This part closes one side of a 58 mm camera ball and is also the pivot on which that side tilts. Measured from the ball's centre along the tilt axis, the ball is open at 17.5 mm, with posts for 2.2 mm tapping screws at 16 mm, 8 mm forward and 14.5 mm above and below the axis; the pivot runs in a flanged 8 × 12 × 3.5 bearing from 20.3 to 23.8 mm, held in a fixed cheek whose inner face is at 20.3 mm. Two 1.4 mm leads must pass through the pivot into the ball and twist as it tilts; the ball weighs well under 1 N on this side, and 30 are needed a year.

Closing the ball and carrying it are one job here, so cap and pivot are a single sintered PA12 piece, painted black.

The cap is a 2 mm slice of the 58 mm sphere, from 17.5 to 19.5 mm, so its edge carries on the ball's curve and its flat face clears the cheek by 0.8 mm. A 9.2 mm collar fills that gap and touches only the bearing's inner ring.

A sintered journal isn't accurate enough for a bearing fit. It is therefore made 7.7 mm for the 8 mm bore and bedded in epoxy, which fills the play. Its 4.5 mm bore passes both leads on the tilt axis, where they only twist, and leaves a 1.6 mm wall, ample for so light a ball.

The screws sit in 4.6 mm holes through the slice, and their heads bear on 1.5 mm pads that reach in to the ball's posts. Nothing stands out to catch on the cheek.

The model, in CadQuery:

```python
"""Ball cap."""

import cadquery as cq

BALL_D = 58
BALL_HALF, CHEEK = 19.5, (20.3, 23.8)
HEAD_BORE = 4.5
HEAD_BEARING = (8, 12, 3.5)

BALL_SCREWS = [(8, -14.5), (8, 14.5)]  # y and z
BALL_OPEN = 2 - BALL_HALF


def discs(d, a, b, points=((0, 0),)):
    """Discs drawn in y and z, extruded along X from a to b."""
    return cq.Workplane("YZ", origin=(a, 0, 0)).pushPoints(points).circle(d / 2).extrude(b - a)


slab = (
    cq.Workplane("YZ", origin=(-BALL_HALF, 0, 0))
    .rect(2 * BALL_D, 2 * BALL_D)
    .extrude(BALL_OPEN + BALL_HALF)
)

result = (
    cq.Workplane("XY")
    .sphere(BALL_D / 2, direct=(1, 0, 0))
    .intersect(slab)
    .union(discs(6.5, BALL_OPEN, BALL_OPEN + 1.5, BALL_SCREWS))
    .cut(discs(4.6, -BALL_HALF, BALL_OPEN, BALL_SCREWS))
    .cut(discs(2.4, BALL_OPEN, BALL_OPEN + 1.5, BALL_SCREWS))
    # hollow trunnion, bedded in its bearing with epoxy
    .union(discs(9.2, -CHEEK[0], -BALL_HALF))
    .union(discs(HEAD_BEARING[0] - 0.3, -CHEEK[1], -CHEEK[0]))
    .cut(discs(HEAD_BORE, -CHEEK[1], BALL_OPEN))
)
```
